Background: the upper half of the fuel tank of a portable kerosene heater, which also carries the heater's tube. Positions are from the tank's centre on the seam plane, x to the rear.

- Joins, fuel-tight, a lower half with a 710 × 250 mm opening (corners R35) and a flat flange of 755.2 × 292.2 mm (corners R57.6). A 5 mm hole goes through both flanges at (368, 0).
- Holds at least 9.6 L.
- Two cradles stand 58 mm above the seam at x = −69 and 233, with feet out to y = ±103.
- Filler neck: 42 mm spigot at (290, 0).
- Fuel gauge: grommet for a 36 mm hole at (296, 74).
- Fuel pickup at (−36, 0): 12 mm body with two lugs, 19 mm across. It drops in and turns 90°, and its 2.4 mm wide heels need a stop at each end.
- Spilt fuel must not run straight from the filler into the electrical bay, which ends at x = 233.
- No bare sheet edge facing outward, where hands and legs brush past.
- 60,000 a year.

The part needs depth, a weldable rim and a flat deck, so I draw it from 0.8 mm DC01, then trim and pierce it. It is powder coated once the tank is welded. Top edges of R15 and corners of R35 let the sheet flow into a 58 mm draw.

The flange leaves about 17 mm of flat for the seam-weld wheels. At the 5 mm hole only 6.5 mm of flat lies inboard, and the weld must pass there to stay tight. Its rim turns down 4 mm over the lower half's edge with 1.6 mm to spare all round, so hands and legs brush past a rounded bend; the cut edge points down.

All openings are pierced after drawing, so they stay round and in place. The pickup's opening has two quarter notches: the lugs drop through them, and their ends stop the heels.

A ridge 2.4 mm high crosses the deck between filler and bay. The flat is 220 mm wide and the ridge's crest 222 mm long, so it reaches the edge radii on both sides, and spilt fuel runs off the sides and the rear instead. A closed gutter 24 mm wide and 2.4 mm deep would catch only about 9 mL, enough for drips, and the rest of an overflow would run on into the bay. The ridge's sides slope at 45°; at 30° its ends would pass just over the R15 edges without meeting them. The filler cap sits 4 mm above the deck and still clears the ridge by 1.6 mm. A broad channel, also 2.4 mm deep, stiffens the front of the deck.

The model, in CadQuery:

```python
"""Tank top."""

from math import radians, sqrt, tan
import cadquery as cq

TANK_T = 0.8
TANK_L, TANK_W, TANK_CORNER, TANK_EDGE, TANK_ROOT = 710, 250, 35, 15, 4
RIM_L, RIM_W, RIM_CORNER, RIM_LIP, RIM_R = 760, 297, 60, 4, 2.4
SEAM_Z, DECK = 58, 116  # heights of the seam and of the tank's top
NOSE_X, NOSE_SLOPE = -283, 9
EMBOSS, EMBOSS_SLOPE = 2.4, 30
CHANNEL_END, CHANNEL_W = -85, 80
RIDGE_X, RIDGE_L, RIDGE_W, RIDGE_SLOPE = 250, 222, 19, 45  # length and width of its crest
RIM_HOLE_X, RIM_HOLE = 368, 5
FILLER_X = 290
NECK_SEAT = 42
LEVEL_AT = (296, 74)
LEVEL_HOLE = 36
PICKUP_X = -36
PICKUP_D = 12
PICKUP_LUG = (19, 7, 3)
PICKUP_HEEL = 2.4
TOP_H = DECK - SEAM_Z
PICKUP_AT = cq.Plane(origin=(PICKUP_X, 0, 0), xDir=(0, 1, 0), normal=(0, 0, 1))


def pan(inset):
    """What lies under the tank top's skin, or under its inside; the seam is at z = 0."""
    height = TOP_H - inset
    level = TANK_T - inset
    grow = inset * tan(radians(EMBOSS_SLOPE / 2))

    nose = (
        cq.Workplane("XZ")
        .polyline([
            (NOSE_X, height),
            (NOSE_X - 100, height - 100 * tan(radians(NOSE_SLOPE))),
            (NOSE_X - 100, height + 10),
            (NOSE_X, height + 10),
        ])
        .close()
        .extrude(TANK_W, both=True)
    )
    body = (
        cq.Workplane("XY")
        .rect(TANK_L - 2 * inset, TANK_W - 2 * inset)
        .extrude(height)
        .edges("|Z")
        .fillet(TANK_CORNER - inset)
        .cut(nose)
    )
    body = body.edges(cq.selectors.NearestToPointSelector((NOSE_X, 0, height))).fillet(40 - inset)
    body = (
        body.edges()
        .filter(
            lambda e: e.BoundingBox().zmin > height / 2
            and (abs(e.Center().y) > 1 or abs(e.Center().x) > TANK_L / 2 - 2)
        )
        .fillet(TANK_EDGE - inset)
    )

    rim = (
        cq.Workplane("XY", origin=(0, 0, level))
        .rect(RIM_L - 2 * inset, RIM_W - 2 * inset)
        .extrude(inset - RIM_LIP)
        .edges("|Z")
        .fillet(RIM_CORNER - inset)
        .faces(">Z")
        .edges()
        .fillet(RIM_R - inset)
    )
    root = cq.selectors.BoxSelector(
        (-TANK_L / 2 - 1, -TANK_W / 2 - 1, level - 1),
        (TANK_L / 2 + 1, TANK_W / 2 + 1, level + 1),
        boundingbox=True,
    )
    body = body.union(rim).edges(root).fillet(TANK_ROOT + inset)

    channel = (
        cq.Workplane("XY", origin=(CHANNEL_END - 150, 0, height))
        .placeSketch(
            cq.Sketch()
            .rect(300 + 2 * grow, CHANNEL_W + 2 * grow)
            .vertices()
            .fillet(12 + grow)
        )
        .extrude(-EMBOSS, taper=90 - EMBOSS_SLOPE)
    )
    # The ridge starts below the deck, so that its ends run out on the edge radii.
    spread = 2 * EMBOSS / tan(radians(RIDGE_SLOPE)) - inset * tan(radians(RIDGE_SLOPE / 2))
    ridge = (
        cq.Workplane("XY", origin=(RIDGE_X, 0, height - EMBOSS))
        .slot2D(RIDGE_L + 2 * spread, RIDGE_W + 2 * spread, 90)
        .extrude(2 * EMBOSS, taper=90 - RIDGE_SLOPE)
    )
    return body.cut(channel).union(ridge)


def pickup_hole():
    """Two quarter notches; the pickup's heels turn from one end of them to the other."""
    r, heel = PICKUP_LUG[0] / 2 + 0.4, PICKUP_HEEL / 2
    bore, side = PICKUP_D / 2 + 0.2, heel + 0.4
    r45, bore45 = r / sqrt(2), bore / sqrt(2)
    x_out, x_in = sqrt(r**2 - heel**2), sqrt(bore**2 - heel**2)
    y_out, y_in = sqrt(r**2 - side**2), sqrt(bore**2 - side**2)
    return (
        cq.Workplane(PICKUP_AT)
        .moveTo(x_out, -heel)
        .threePointArc((r45, r45), (-side, y_out))
        .lineTo(-side, y_in)
        .threePointArc((-bore45, bore45), (-x_in, heel))
        .lineTo(-x_out, heel)
        .threePointArc((-r45, -r45), (side, -y_out))
        .lineTo(side, -y_in)
        .threePointArc((bore45, -bore45), (x_in, -heel))
        .close()
        .extrude(TOP_H)
        .edges("|Z")
        .fillet(0.4)
    )


result = pan(0).cut(pan(TANK_T))
for at, d in (((FILLER_X, 0), NECK_SEAT + 0.2), (LEVEL_AT, LEVEL_HOLE), ((RIM_HOLE_X, 0), RIM_HOLE)):
    result = result.cut(cq.Workplane("XY").center(*at).circle(d / 2).extrude(TOP_H))
result = result.cut(pickup_hole())
```
